- Fixed axle of a rover wheel, with the gear motor inside it. Four a year.
- Datum z 0: the carrier plate's face, z outward, mm. Six M6 on an 88 circle hold the part there.
- A cap enters that end: pilot 73.9, 8 deep, with an O-ring.
- The motor comes in from the same end: brake 48 across to z 34, motor 60 to z 72, gearhead 52 to z 150. The gearhead's face has a pilot of 32 and four M5 on a 40 circle.
- Wheel bearings, bore 60: z 91 to 101 and 137 to 147, then a 60 × 2 circlip.
- A hard sleeve for the wheel's seal: bore 69.4, 16 long, seal at z 44 to 54.
- The turning hub starts at z 43.4. Its screw heads, on a 106 circle, reach back to z 40.2.
- Knock: 2.3 kN across the tube at z 115. Sand, 0 to 35 °C.

The gear motor fixes the inside and the bearings the outside. The bores step down outward, 74, 71, 62, 53 and 32 mm, so the motor slides in from the carrier and stops against a 6 mm nose that takes its screws.

Between the 53 mm bore and the 59.97 mm bearing seats the wall is 3.5 mm. Strength is no problem: at the seal, 2.3 kN × 72 mm over 12,100 mm³ is 14 MPa. So 6061-T6 will do, turned from bar, with both seats and the gearhead's pilot cut in one chucking to keep them in line.

The sleeve's seat is 69.49 mm, a 0.09 mm press fit. Behind it a 92 mm step ends 0.8 mm from the hub and keeps sand off the seal. The 100 mm head stops at z 39, clear of the turning screw heads. Eighteen blind holes between its M6 threads lighten it.

CAD program (CadQuery, mm):

```python
"""Drive tube."""

import cadquery as cq

BREAK = 0.5  # lead-in on turned edges
CLEAR = {3: 3.4, 4: 4.5, 5: 5.5, 6: 6.6, 8: 9}  # ISO 273 medium
CORE_TAP = 16
WHEEL_IN = 43
TUBE_PCD = 88
HUB_SCREWS = 6
GEAR_D = 52
GEAR_L = 78
GEAR_FACE = 150
GEAR_PILOT = 32
GEAR_PCD = 40
MOTOR_D = 60
GEAR_Z = GEAR_FACE - GEAR_L
HUB_BORE = 60
HUB_B = 10
HUB_INNER_RIM = 65
HUB_SPACER_L, INNER_BEARING_Z = 36, 91
OUTER_BEARING_Z = INNER_BEARING_Z + HUB_B + HUB_SPACER_L
CLIP_Z = OUTER_BEARING_Z + HUB_B
CLIP_GROOVE_D = 57
CLIP_GROOVE_W = 2.15
WEAR_BORE = 69.4
SHIELD_D = 92
SHIELD_GAP = 0.8
WEAR_SEAT = WEAR_BORE + 0.09  # h7: the aluminium tube keeps its grip in the steel sleeve on a frosty night
TUBE_D, TUBE_HEAD_L, NOSE_T = 100, WHEEL_IN - 4, 6
HEAD_HOLE, HEAD_HOLE_L, HEAD_HOLES = 8.5, 33, 3  # lightening holes between each two screws of the tube's head
CAP_D = 74
CAP_L = 8
SHORT = 0.4
SHIELD_Z = WHEEL_IN + SHORT - SHIELD_GAP


def holes(d, pcd, count, depth, z=0, start=0):
    """A circle of round cutters that rise from z."""
    return (
        cq.Workplane("XY", origin=(0, 0, z))
        .polarArray(pcd / 2, start, 360, count)
        .circle(d / 2)
        .extrude(depth)
    )


def steps(z, *rows):
    """Points (radius, z) along turned steps, each given as (diameter, z of its end)."""
    points = []
    for d, end in rows:
        points += [(d / 2, z), (d / 2, end)]
        z = end
    return points


def broken(outside, inside, size=BREAK):
    """The closed half outline of a turned piece, with its outer corners chamfered."""
    corners = [cq.Vector(x, y, 0) for x, y in outside + inside[::-1]]
    points = []
    for before, p, after in zip(corners[-1:] + corners, corners, corners[1:] + corners[:1]):
        come, go = (p - before).normalized(), (after - p).normalized()
        points += [p - come * size, p + go * size] if come.cross(go).z > 0.99 else [p]
    return [(p.x, p.y) for p in points]


DRIVE_TUBE = (
    steps(0, (TUBE_D, TUBE_HEAD_L), (SHIELD_D, SHIELD_Z), (WEAR_SEAT, GEAR_Z))
    + steps(INNER_BEARING_Z - 2, (HUB_INNER_RIM, INNER_BEARING_Z), (HUB_BORE - 0.03, GEAR_FACE + NOSE_T)),
    steps(
        0,
        (CAP_D, CAP_L),
        (CAP_D - 3, TUBE_HEAD_L - 6),
        (MOTOR_D + 2, GEAR_Z + 1),
        (GEAR_D + 1, GEAR_FACE),
        (GEAR_PILOT, GEAR_FACE + NOSE_T),
    ),
)

clip_groove = (
    cq.Workplane("XY", origin=(0, 0, CLIP_Z))
    .circle(TUBE_D / 2)
    .circle(CLIP_GROOVE_D / 2)
    .extrude(CLIP_GROOVE_W)
)

tube = (
    cq.Workplane("XZ")
    .polyline(broken(*DRIVE_TUBE))
    .close()
    .revolve(360, (0, 0, 0), (0, 1, 0))
    .cut(clip_groove)
    .cut(holes(6, TUBE_PCD, HUB_SCREWS, CORE_TAP))
)
for k in range(1, HEAD_HOLES + 1):
    start = k * 360 / HUB_SCREWS / (HEAD_HOLES + 1)
    tube = tube.cut(holes(HEAD_HOLE, TUBE_PCD, HUB_SCREWS, HEAD_HOLE_L, start=start))
tube = tube.cut(holes(CLEAR[5], GEAR_PCD, 4, NOSE_T + 2, z=GEAR_FACE - 1))

result = tube
```
